- Carries a cabinet door on a vertical hinge shaft that stands hidden behind the jamb. Two per door, 340 apart in height; left and right doors; 1,200 a year.
- Datum: the axis of the stainless shaft, 14 in diameter, with the door shut.
- The door's flat inner face lies 26.7 outward from the axis. Its two fixing points are 22 apart, their middle 84 from the axis toward the free edge.
- The fixed jamb stands between shaft and door. Its edge reaches up to 50 from the axis; the edge's inner corner lies 33 toward the free edge and 34.5 outward.
- The door swings 105°.
- The arm passes through a slot 8 high in the cabinet's liner. The slot's middle lies 20 below the fixing points on the right door, and 20 above them on the left.
- Load: 100 N square to the open door at its free edge, 263 from the axis. The door weighs about 2 kg.
- Wiped with chlorine solution; hands come near it.

A straight arm would hit the jamb as the door opens, so this one goes round it. It is an arc of 62 mm mean radius and 16 mm width, whose inner edge at 54 clears the jamb by 4 mm. With the door fully open, the straight piece to the hub stops just over 1 mm short of the jamb's corner.

The lean on the door makes 100 × 0.263 = 26 N m. Shared by two arms, that is 13 N m on 4 × 16² / 6 = 171 mm³, of which the broken edges leave 167, or 79 MPa. If one arm took it all, 158 MPa in this section would still be under the yield of 304, about 205. The bend at the foot is to be tested.

Sheet of 4 mm leaves 2 mm above and below in the liner's slot. It is laser-cut, and one bend turns up a foot 44 wide against the door, with two 5.5 mm holes. Plainly cut, all its edges would be sharp, and so would four corners: the foot's two free ones, the flat part's outer one, 106 from the axis toward the free edge, and the one where the arc's inner edge ends beside the bend. That will not do where hands come near. So those corners are rounded to 5 mm, and all cut edges are broken by 0.5 mm on both faces of the blank, before it is bent. The hub, 24 across with a 14.2 mm bore, is welded to the shaft. 304 suits that weld; how it stands the chlorine is to be tested.

Turned upside down, the same arm fits the other door.

The part in CadQuery (millimetres):

```python
"""Gooseneck. About the hinge's axis, x along the door's field; it swings round the jamb as the door opens."""

import math
import cadquery as cq

SIDES = (-1, 1)  # left, right
FREE_SIDE = 0.15  # room for what seats on the face of a shell that the tool does not shape
HINGE_X = 256
HINGE_Y = -270
HINGE_D = 14
FIELD_X, FIELD_Y, FIELD_TURN = 116, -315.5, 7.5  # flat field of the door's inner panel
ARM_T = 4
ARM_R = 62
ARM_W = 16
ARM_HUB = 12
ARM_START = 110
ARM_RISE = 22
ARM_U = 61
DOOR_SCREW_PITCH = 22
DOOR_FOOT_W = 44
ARM_CORNER_R = 5  # of the corners that a hand can meet


def cos(degrees):
    return math.cos(math.radians(degrees))


def sin(degrees):
    return math.sin(math.radians(degrees))


def polar(radius, degrees, about=(0, 0)):
    return (about[0] + radius * cos(degrees), about[1] + radius * sin(degrees))


def pair(dx, about=(0, 0)):
    return [(about[0] + side * dx / 2, about[1]) for side in SIDES]


def on_door(side, u, z, out=0):
    """A place on a door's flat field, its z pointing into the cabinet and its y up."""
    return (
        cq.Location((side * FIELD_X, FIELD_Y, z), (0, 0, 1), 180 + side * FIELD_TURN)
        * cq.Location((0, 0, 0), (1, 0, 0), 90)
        * cq.Location((-side * u, 0, out))
    )


HINGE = (HINGE_X, HINGE_Y, 0)

hinge_x, _, hinge_z = (on_door(1, 0, 0, FREE_SIDE).inverse * cq.Location(HINGE)).toTuple()[0]
face, middle, width = -hinge_z, ARM_U + hinge_x, DOOR_FOOT_W
foot = face + 2 * ARM_T

inner, outer = ARM_R - ARM_W / 2, ARM_R + ARM_W / 2
inner_end = (-math.sqrt(inner**2 - foot**2), foot)
outer_end = (-math.sqrt(outer**2 - foot**2), foot)
arc_start = polar(ARM_R, ARM_START)
leg_meets_arc = ARM_START + math.degrees(math.asin(ARM_W / 2 / inner))

# The flat part: the arc with its leg to the hinge, the hub, the foot
arm = (
    cq.Workplane("XY")
    .moveTo(*inner_end)
    .threePointArc(polar(inner, 150), polar(inner, leg_meets_arc))
    .lineTo(*polar(ARM_W / 2, ARM_START + 90))
    .lineTo(*polar(ARM_W / 2, ARM_START - 90))
    .lineTo(*polar(ARM_W / 2, ARM_START - 90, arc_start))
    .threePointArc(polar(ARM_W / 2, ARM_START - 45, arc_start), polar(outer, ARM_START))
    .threePointArc(polar(outer, 150), outer_end)
    .close()
    .extrude(ARM_T)
)
arm = arm.union(cq.Workplane("XY").circle(ARM_HUB).extrude(ARM_T))
arm = arm.union(
    cq.Workplane("XY").moveTo(middle, foot).rect(width, ARM_W + 2, centered=(True, False)).extrude(ARM_T)
)
arm = arm.cut(cq.Workplane("XY").circle((HINGE_D + 0.2) / 2).extrude(ARM_T))

# The foot's upright, bent to an inside radius of ARM_T
bend = (foot, 2 * ARM_T)
upright = (
    cq.Workplane("YZ", origin=(middle, 0, 0))
    .moveTo(foot + ARM_T, 0)
    .lineTo(foot, 0)
    .threePointArc(polar(2 * ARM_T, 225, bend), (face, 2 * ARM_T))
    .lineTo(face, ARM_RISE + 10)
    .lineTo(face + ARM_T, ARM_RISE + 10)
    .lineTo(face + ARM_T, 2 * ARM_T)
    .threePointArc(polar(ARM_T, 225, bend), (foot, ARM_T))
    .lineTo(foot + ARM_T, ARM_T)
    .close()
    .extrude(width / 2, both=True)
)
screws = (
    cq.Workplane("XZ", origin=(middle, face, ARM_RISE))
    .pushPoints(pair(DOOR_SCREW_PITCH))
    .circle(5.5 / 2)
    .extrude(-2 * ARM_T)
)
arm = arm.union(upright).cut(screws)

corners = [(x, face + ARM_T / 2, ARM_RISE + 10) for x, _ in pair(width, (middle, 0))]  # the foot's free ones
corners += [(middle - width / 2, foot + ARM_W + 2, ARM_T / 2)]  # the flat part's outer one
corners += [(*inner_end, ARM_T / 2)]  # where the arc's inner edge ends
arm = arm.newObject(
    [arm.edges(cq.selectors.NearestToPointSelector(corner)).val() for corner in corners]
).fillet(ARM_CORNER_R)
# All cut edges are broken by 0.5 on the flat blank, before the bend; this is not drawn.

result = arm
```
